Job: connect a pump's vacuum hose to a chamber's pipework.

The pipework offers a port facing straight down, Rp1/2 with a countersunk mouth, its face 217 mm above the bench. A male taper end to ISO 7-1 enters it 12 mm when wrenched with sealant. The hose is thick-walled vacuum hose of 9 mm bore, pushed on by hand from below, and it must not slip off when it is tugged or swings. Leave at least 150 mm under the fitting for the hose to bend.

The pump draws 3 m³/h and takes the chamber down to 10 mbar, so the bore should not throttle it. The air carries traces of resin vapour. Temperatures are 5 to 40 °C. We need 200 a year.

Everything here is round except the spanner faces, so I turn it from hexagon brass bar, C360, 22 mm across flats. It is nickel plated.

The hose tail has five ridges at 4.5 mm pitch, 10.5 mm over the crests and 9 mm at the roots. The hose slides on at its own bore and is stretched by about a sixth at each crest. The leading slopes are shallow, about 13°, for pushing on. The backs are at 45°, to resist pulling off. Each crest keeps a 0.5 mm land so that it does not cut the rubber.

The bore is 6.5 mm, which leaves 1.25 mm of wall at the roots. At 3 m³/h the air moves at 0.83 L/s / 33 mm² = 25 m/s, slow enough for so short a passage.

The hexagon is 7 mm high and the R1/2 end 16 mm long. The fitting reaches 36 mm below the port's face, leaving about 180 mm for the hose.

CAD program (FreeCAD, mm):

```python
"""Hose barb, the way up it is fitted. z = 0 is the hexagon's upper face, 4 mm below the port's face."""

from math import cos, radians, sin, tan

import FreeCAD as App
import Part
from FreeCAD import Vector

PIPE_D = 20.955
PIPE_L = 16
PIPE_LEAD = 1.3
TAPER = 1 / 16
HAND_TIGHT = 8.2
EDGE = 0.5
BARB_AF, BARB_HEX, BARB_L, BARB_BORE = 22, 7, 32, 6.5
BARB_ROOT, BARB_CREST, BARB_PITCH, BARBS = 9, 10.5, 4.5, 5  # for vacuum hose of 9 mm bore


def turned(points):
    """A turned piece, from (radius, length) corners."""
    corners = [Vector(r, 0, z) for r, z in points]
    face = Part.Face(Part.makePolygon(corners + corners[:1]))
    return face.revolve(Vector(0, 0, 0), Vector(0, 0, 1), 360)


def taper_r(length):
    """Crest radius of an R1/2 thread, so far from its tip."""
    return (PIPE_D + (length - HAND_TIGHT) * TAPER) / 2


def pipe_end(shoulder):
    """Corners of a male R1/2 end, from its shoulder to its chamfered tip."""
    tip = shoulder + PIPE_L
    return [(taper_r(PIPE_L), shoulder), (taper_r(PIPE_LEAD), tip - PIPE_LEAD), (taper_r(PIPE_LEAD) - PIPE_LEAD, tip)]


def hexagon(af, height):
    """A hexagon under z = 0, its corners chamfered at 30 degrees."""
    r, drop = af / 2 - EDGE, 3 * tan(radians(30))
    corner_r = af / 2 / cos(radians(30))
    corners = [Vector(corner_r * cos(radians(60 * i)), corner_r * sin(radians(60 * i)), 0) for i in range(6)]
    head = Part.Face(Part.makePolygon(corners + corners[:1])).extrude(Vector(0, 0, -height))
    return head.common(turned([(0, 0), (r, 0), (r + 3, -drop), (r + 3, drop - height), (r, -height), (0, -height)]))


def barb_ridges():
    """Corners of the hose tail, from its tip toward the hexagon."""
    back = (BARB_CREST - BARB_ROOT) / 2
    ridge = [(BARB_CREST / 2, BARB_PITCH - back - EDGE), (BARB_CREST / 2, BARB_PITCH - back), (BARB_ROOT / 2, BARB_PITCH)]
    return [(BARB_ROOT / 2, -BARB_L), *[(r, z + k * BARB_PITCH - BARB_L) for k in range(BARBS) for r, z in ridge], (BARB_CREST / 2, -BARB_HEX)]


barb = hexagon(BARB_AF, BARB_HEX)
barb = barb.fuse(turned([(0, -BARB_L), *barb_ridges(), *pipe_end(0), (0, PIPE_L)])).removeSplitter()
barb = barb.cut(Part.makeCylinder(BARB_BORE / 2, BARB_L + PIPE_L + 2, Vector(0, 0, -BARB_L - 1)))

result = barb
Part.show(result)
```
